This part joins the floating top of a vibration isolation table to one of its four air springs. All sizes run from the spring's axis.

- Above: the flat underside of a 22 mm steel top plate, tapped M6 at the corners of a 178 mm square. It has 24 mm holes over the two stop studs.
- Below, on the axis: a 16 mm load rod, tapped M8 in its end.
- Stop studs, M10, hang down at (75, 75) and (-75, -75). Each may have a lock nut above.
- Three of the four corners also carry a height adjuster on an M10 stud at (56, -79).
- When the air is vented, the part comes to rest on a flat ring 180 mm across.
- Worst load, with the top locked down at 0.7 MPa: the rod pushes up with 4.1 kN and each stop stud pulls down with 2.03 kN.
- Indoors, 5 to 40 °C.
- The top is put on last, and fixed from below.
- 400 a year, preferably one part for all corners.

Everything that hangs from the top at one corner meets in this plate. It is laser cut from 8 mm S235, 200 mm square, and zinc plated. All holes are then drilled in one jig, which keeps rod, studs and adjuster in position to each other.

The upper face lies against the top plate, so the rod's 4.1 kN passes into it by contact. For that the rod's screw must not stand proud, and its hole is countersunk. The sink is 4.7 mm deep and leaves 3.3 mm of straight hole; a 5 mm plate would be left with a thin edge of 0.3 mm. At 18.3 mm across, the sink is wider than the 16 mm rod, so the force goes round it in shear. Over the rod's edge the plate is still 6.8 mm thick, and 4100/(π × 16 × 6.8) = 12 MPa is little for S235.

Eight millimetres also gives the M10 studs 8/1.5 = 5 turns of thread, and the stop studs have their lock nuts besides.

The corner holes are 6.6 mm, for M6 screws put in from below. Their 10 mm heads lie 6 mm inside the edge. Every plate has the adjuster's hole, used or not, so one part serves all four corners.

The model, in FreeCAD:

```python
"""Load plate. Every plate has the hole for a height adjuster."""

import math

import FreeCAD as App
import Part
from FreeCAD import Vector

PAD, PAD_R = 200, 5  # the plate's side and corner radius
PAD_BOLT_PITCH = 178
TOP_SCREW = 6
STUD_OFFSET = 75
STUD_D = 10
STUD_R = STUD_OFFSET * math.sqrt(2)
LUG_ANGLES = (45, 225)
LOAD_T = 8
ROD_SCREW = 8
VALVE_X, VALVE_Y = 45, -79
PIVOT_X = -15
LEVER_ARM = 26
ADJUSTER_X = PIVOT_X + LEVER_ARM
SLEEVE_STUD = 10
SLEEVE_AT = (VALVE_X + ADJUSTER_X, VALVE_Y)
CLEAR = {3: 3.4, 4: 4.5, 5: 5.5, 6: 6.6, 8: 9}
SUNK_HEAD, SUNK_KEY = 2.24, {8: 5}
SUNK_BELOW = 0.2
COUNTERSINK = {d: SUNK_HEAD * d + 2 * SUNK_BELOW for d in SUNK_KEY}


def hole(x, y, radius):
    """A cutter right through the plate."""
    return Part.makeCylinder(radius, LOAD_T + 2, Vector(x, y, -1))


plate = Part.makeBox(PAD, PAD, LOAD_T, Vector(-PAD / 2, -PAD / 2, 0))
plate = plate.makeFillet(PAD_R, [e for e in plate.Edges if e.BoundBox.ZLength > LOAD_T / 2])

holes = []
for x in (-PAD_BOLT_PITCH / 2, PAD_BOLT_PITCH / 2):
    for y in (-PAD_BOLT_PITCH / 2, PAD_BOLT_PITCH / 2):
        holes.append(hole(x, y, CLEAR[TOP_SCREW] / 2))
for angle in LUG_ANGLES:
    a = math.radians(angle)
    holes.append(hole(STUD_R * math.cos(a), STUD_R * math.sin(a), STUD_D / 2))
holes.append(hole(*SLEEVE_AT, SLEEVE_STUD / 2))
holes.append(hole(0, 0, CLEAR[ROD_SCREW] / 2))
plate = plate.cut(Part.makeCompound(holes))

# 90 degree countersink, as deep as its radius grows
sink_depth = (COUNTERSINK[ROD_SCREW] - CLEAR[ROD_SCREW]) / 2
plate = plate.cut(
    Part.makeCone(
        CLEAR[ROD_SCREW] / 2,
        COUNTERSINK[ROD_SCREW] / 2,
        sink_depth,
        Vector(0, 0, LOAD_T - sink_depth),
    )
)

result = plate.removeSplitter()
Part.show(result)
```
